This part closes the left end of a 46 kg battery box and is what a person grips to slide the box sideways out of an aircraft, with a pull of about 200 N. Measured from the middle of the box's floor, it fits between sheet walls at x = ±140.5 mm, a floor at z = 1.5 mm, which meets the walls in bends of 1.5 mm inside radius, and a lid at z = 173.5 mm; the packs and their foam need the room up to y = 242 mm, the sheets end at y = 257 mm, and nothing may pass the frame's side at y = 300 mm. Tapping screws of 4.2 × 16 mm come through the 1.5 mm sheets at y = 249.5 mm: two in each wall, at z = 35 and 140 mm, and two in the lid, at x = ±100 mm. Two are needed a year.

The end closes the opening of 281 × 172 mm as a 280 × 171 mm plate, 15 mm thick, so the screws run down the middle of its edges. Printed nylon can come out 0.3% large, or 0.8 mm over the length, and a plate without play would jam between the walls. With 1 mm of play each way it still goes in, and the screws draw the sheets onto it. Solid nylon of that size is heavy. I sink a field 9 mm deep into the outer face, which leaves a 6 mm floor. The rim stays 17 mm wide at the sides and 19.5 mm at top and bottom, enough for pilot holes 15.5 mm deep.

The sunken field also gives the fingers room. The handle stands only 35 mm proud, at y = 292 mm, yet has 32 mm behind the grip and 110 mm between its legs. The grip is 12 mm thick and 20 mm high. With 200 N in the middle it sees 5.5 N m over 480 mm³, or 11 MPa, about a quarter of what PA12 bears.

Printing makes plate and handle in one piece, with no joint to pull apart. The 2 mm corners clear the bends of the sheet.

The model, in CadQuery:

```python
"""Handle end. The left one, by which the box is slid along its runners."""

import cadquery as cq

SIDES = (-1, 1)
PACK_L = 280
PACK_W = 120
PACK_H = 85
BOX_T = 1.5
BOX_CAP_T = 15
BOX_PLAY = 1
END_PLAY = 1  # of the plate between the sheets, in length and in height: printed nylon can come out large
FOAM_GAP = 2
BOX_IN = (PACK_L + BOX_PLAY, 4 * PACK_W + 2 * FOAM_GAP, 2 * PACK_H + FOAM_GAP)
BOX_HALF = BOX_IN[1] / 2 + BOX_CAP_T
BOX_RECESS = (246, 132, 9)
HANDLE = (150, 20, 12, 35)
BOX_SCREW_X, BOX_SCREW_Z = (-100, 100), (35, 140)
PILOT_4_2 = 3.2

BOX_SCREW_Y = BOX_HALF - BOX_CAP_T / 2
BOX_TOP = BOX_T + BOX_IN[2]


def make_battery_end():
    """The plate with its sunken field."""
    (width, height, depth), centre = BOX_RECESS, BOX_T + BOX_IN[2] / 2
    face = cq.Workplane("XZ", origin=(0, BOX_HALF, centre))
    end = (
        face.rect(BOX_IN[0] - END_PLAY, BOX_IN[2] - END_PLAY)
        .extrude(BOX_CAP_T)
        .edges("|Y")
        .fillet(2)
    )
    rim, bottom = [
        cq.Sketch().rect(width - 2 * sink, height - 2 * sink).vertices().fillet(12 - sink)
        for sink in (0, depth)
    ]
    recess = (
        cq.Workplane("XZ", origin=(0, BOX_HALF, centre))
        .placeSketch(rim, bottom.moved(cq.Location(cq.Vector(0, 0, depth))))
        .loft()
    )
    end = end.cut(recess)
    for way in SIDES:
        end = end.cut(
            cq.Workplane("YZ", origin=(way * BOX_IN[0] / 2, BOX_SCREW_Y, 0))
            .pushPoints([(0, z) for z in BOX_SCREW_Z])
            .circle(PILOT_4_2 / 2)
            .extrude(-way * 16)
        )
    return end.cut(
        cq.Workplane("XY", origin=(0, BOX_SCREW_Y, BOX_TOP))
        .pushPoints([(x, 0) for x in BOX_SCREW_X])
        .circle(PILOT_4_2 / 2)
        .extrude(-16)
    )


length, height, thick, reach = HANDLE
floor, top = BOX_HALF - BOX_RECESS[2] - 1, BOX_HALF + reach
middle = BOX_T + BOX_IN[2] / 2

grip = (
    cq.Workplane("XY", origin=(0, floor, middle))
    .box(length, top - floor, height, centered=(True, False, True))
    .edges("|Z and >Y")
    .fillet(thick)
)
opening = (
    cq.Workplane("XY", origin=(0, floor - 9, middle))
    .box(length - 2 * height, top - thick - (floor - 9), height, centered=(True, False, True))
    .edges("|Z")
    .fillet(6)
)

result = make_battery_end().union(grip.cut(opening))
```
